- Carries two sprung charging pins and an infrared beacon at the front of a charging dock, and insulates them.
- Datum: room floor, on the dock's centre line.
- Pins at heights 106 and 138, beacon at 168. All have M12 × 1 barrels with a 16 mm shoulder in front; the pins' thread is 18 long, the beacon's 14. Nuts, 18 across flats and 6 high, go on behind.
- The pins pass 10 mm holes in the case with 8 mm plungers, so they must sit within 1 mm. The beacon passes a 14 mm hole with its 13 mm nose, so it must sit within 0.5 mm.
- Support: four earthed metal spacers, 7 mm hexagon with M4 thread, at x ±18, heights 94 and 182.
- Load: about 10 N rearward on each pin at every docking.
- Pins carry 29.4 V and 5 A.
- 300 a year.

Insulation comes first: the pins are live and the spacers earthed. The plate is 8 mm glass-epoxy sheet (FR4) rated V-0, which insulates, stays true to size and hardly creeps under the nuts. Acetal would be easier to mill, but it burns: ordinary grades are rated only HB, and this plate holds live 5 A contacts in a dock that charges unattended. Between a pin nut's corner and the nearest spacer about 7 mm of clear plate remain, plenty for 29.4 V.

The plate is 8 mm thick. With the 6 mm nut that makes 14 mm, which just uses the beacon's thread and leaves 4 mm spare on the pins. Strength does not decide it: 20 N in the middle of the 88 mm span gives about 1 MPa at a hole.

The barrel holes are 12.3 mm, so a pin can be off by 0.15 mm in the plate, and by 0.4 mm with the play of the plate's screws, inside the case's 1 mm. The beacon has the same play, just inside its 0.5 mm. The spacer holes are 4.5 mm for M4.

The outline, 54 × 104 with R5 corners, leaves 8 to 9 mm from each screw to the edge. It is a flat plate, so it is milled from sheet, holes and all, with carbide cutters, as the glass soon blunts steel ones, and with the dust drawn off. A laser will not do: it chars glass-epoxy.

The model, in CadQuery:

```python
"""Pin plate. Insulates the charging pins; they and the beacon are held in it by nuts (M12 x 1).
Drawn lying flat: y is the height over the floor, and z runs rearward from the front face."""

import cadquery as cq


def pair(x, y):
    return [(-x, y), (x, y)]


CLEAR = {3: 3.4, 4: 4.5, 5: 5.5, 6: 6.6}  # clearance holes, ISO 273
CONTACT_ZS = (106, 138)
RECEIVER_Z = 168
HATCH_Z = 138
PIN_PLATE_T = 8  # glass-epoxy sheet (FR4), V-0
PIN_THREAD = 12
PIN_SPACERS = pair(18, 94) + pair(18, 182)

DOCK_FRONT_HOLES = {CONTACT_ZS[0]: 10, CONTACT_ZS[1]: 10, RECEIVER_Z: 14}

plate = (
    cq.Workplane("XY")
    .center(0, HATCH_Z)
    .rect(54, 104)
    .extrude(PIN_PLATE_T)
    .edges("|Z")
    .fillet(5)
)
pin_holes = (
    cq.Workplane("XY")
    .pushPoints([(0, z) for z in DOCK_FRONT_HOLES])
    .circle((PIN_THREAD + 0.3) / 2)
    .extrude(PIN_PLATE_T)
)
spacer_holes = (
    cq.Workplane("XY")
    .pushPoints(PIN_SPACERS)
    .circle(CLEAR[4] / 2)
    .extrude(PIN_PLATE_T)
)

result = plate.cut(pin_holes).cut(spacer_holes)
```
